Needed: the fitting by which a prosthetic hand screws into a patient's wrist unit, or is nutted into a display stand. 100 a year. Heights count from the stand's seat.

- Wrist units take M12 × 1.5, right up to the seat.
- The stand has a 32 mm bore down to the seat, then an 8 mm web with a 12.5 mm hole. Under the web go 3 mm of washers and a 6 mm nut, tightened to 4 N m.
- A 4 mm dowel stands 2 mm out of the seat at radius 11.5, 320° round.
- Above is the hand's plastic stem, 31.9 mm across with a 16 mm bore. Three M2.5 countersunk bolts run up through it at radius 11.5, at 45°, 165° and 240°.
- Two flat three-wire leads, about 3 × 1 mm each, pass down the middle before their plugs' housings go on.
- A 50 N knock lands 141 mm above the seat.

Everything here is concentric except four holes, so it is turned from 303 stainless bar, which cuts freely and resists rust.

The stud is 20 mm long: web, washers and nut take 17. A 5 mm bore passes both leads. Next to the flange the thread gives way to a 10 mm relief, so that the stud screws home in a wrist unit. That is the weakest section. The knock bends it with 50 × 142 = 7.1 N m; its modulus is 92 mm³, so the stress is 77 MPa; the nut's 1.7 kN adds 28, against a yield of about 215. R1 corners ease the steps. The one under the flange swells to 12 mm at the seat, so the wrist unit's thread needs the usual countersunk mouth, at least 12 mm across; without it the flange stands up to 0.4 mm off.

The flange is 31 mm across and 2.5 mm thick, enough for the dowel's 2 mm and for the countersinks. These are 0.1 mm deeper than the heads, so no bolt head holds the flange off its seat. A 15.9 mm spigot, 2 mm high, centres the stem.

The part in FreeCAD (millimetres):

```python
"""Wrist stud. Z = 0 is the stand's top, 7 mm above the seat."""

import math
import FreeCAD as App
import Part
from FreeCAD import Vector

EDGE_BREAK = 0.5
M25, M25_CLEAR, M25_SINK = 2.5, 2.9, 5.6
SEAT_DEPTH = 7
STUD_D = 12
STUD_L = 20
STUD_BORE = 5
STUD_FLANGE, STUD_RELIEF, RELIEF_R = (31, 2.5), (10, 3), 1  # the rounded relief lies at the flange, so that the stud screws home in a wrist unit
PILOT_D, PILOT_H, SPIGOT_PLAY = 16, 2, 0.1
STEM_BOLT_R = 11.5
STEM_BOLTS = (45, 165, 240)
STEM_BOLT_SUNK = 0.1
DOWEL_TURN = 320
DOWEL_HOLE = 4.1
STEM_FOOT, STUD_THREAD, STUD_END = STUD_FLANGE[1] - SEAT_DEPTH, -SEAT_DEPTH - STUD_RELIEF[1], -SEAT_DEPTH - STUD_L
STEM_HOLES = [(STEM_BOLT_R * math.cos(math.radians(a)), STEM_BOLT_R * math.sin(math.radians(a))) for a in STEM_BOLTS]
DOWEL_AT = Vector(STEM_BOLT_R * math.cos(math.radians(DOWEL_TURN)), STEM_BOLT_R * math.sin(math.radians(DOWEL_TURN)), 0)
UP, DOWN = Vector(0, 0, 1), Vector(0, 0, -1)


def bore(at, normal, d, z0, z1):
    """A round hole, or a boss, along a plane's normal."""
    return Part.makeCylinder(d / 2, abs(z1 - z0), at + normal * min(z0, z1), normal)


def sink(at, normal, d, small, slope=0.5):
    """A 90 degree countersink or lead-in under a plane, or with a flatter slope a drill's point."""
    return Part.makeCone(small / 2, d / 2, (d - small) * slope, at + normal * ((small - d) * slope), normal)


def turned(*outline):
    """A revolve about Z of (diameter, z) corners."""
    points = [Vector(d / 2, 0, z) for d, z in outline]
    half = Part.Face(Part.makePolygon(points + points[:1]))
    return half.revolve(Vector(0, 0, 0), UP, 360)


def circles(shape):
    """The circular edges of a shape."""
    return [e for e in shape.Edges if isinstance(e.Curve, Part.Circle)]


flange_d, relief_d, spigot_d = STUD_FLANGE[0], STUD_RELIEF[0], PILOT_D - SPIGOT_PLAY
run_out = (STUD_D - relief_d) / 2
stud = turned((STUD_BORE, STUD_END), (relief_d, STUD_END), (STUD_D, STUD_END + run_out), (STUD_D, STUD_THREAD), (relief_d, STUD_THREAD + run_out), (relief_d, -SEAT_DEPTH),
              (flange_d, -SEAT_DEPTH), (flange_d, STEM_FOOT), (spigot_d, STEM_FOOT), (spigot_d, STEM_FOOT + PILOT_H), (STUD_BORE, STEM_FOOT + PILOT_H))
relief = [e for e in circles(stud) if abs(2 * e.Curve.Radius - relief_d) < 0.01 and e.Curve.Center.z > STUD_END + 1]
stud = stud.makeFillet(RELIEF_R, relief)

top_rims = [e for e in circles(stud) if abs(e.Curve.Center.z - STEM_FOOT - PILOT_H) < 0.01]
bore_rim = [e for e in circles(stud) if abs(e.Curve.Center.z - STUD_END) < 0.01 and abs(2 * e.Curve.Radius - STUD_BORE) < 0.01]
stud = stud.makeChamfer(EDGE_BREAK, top_rims + bore_rim)

for x, y in STEM_HOLES:
    seat = Vector(x, y, -SEAT_DEPTH)
    stud = stud.cut(bore(seat, DOWN, M25_CLEAR, -STUD_FLANGE[1], 0))
    stud = stud.cut(sink(seat, DOWN, M25_SINK + 2 * STEM_BOLT_SUNK, M25))
stud = stud.cut(bore(DOWEL_AT, UP, DOWEL_HOLE, -SEAT_DEPTH, STEM_FOOT))

result = stud
Part.show(result)
```
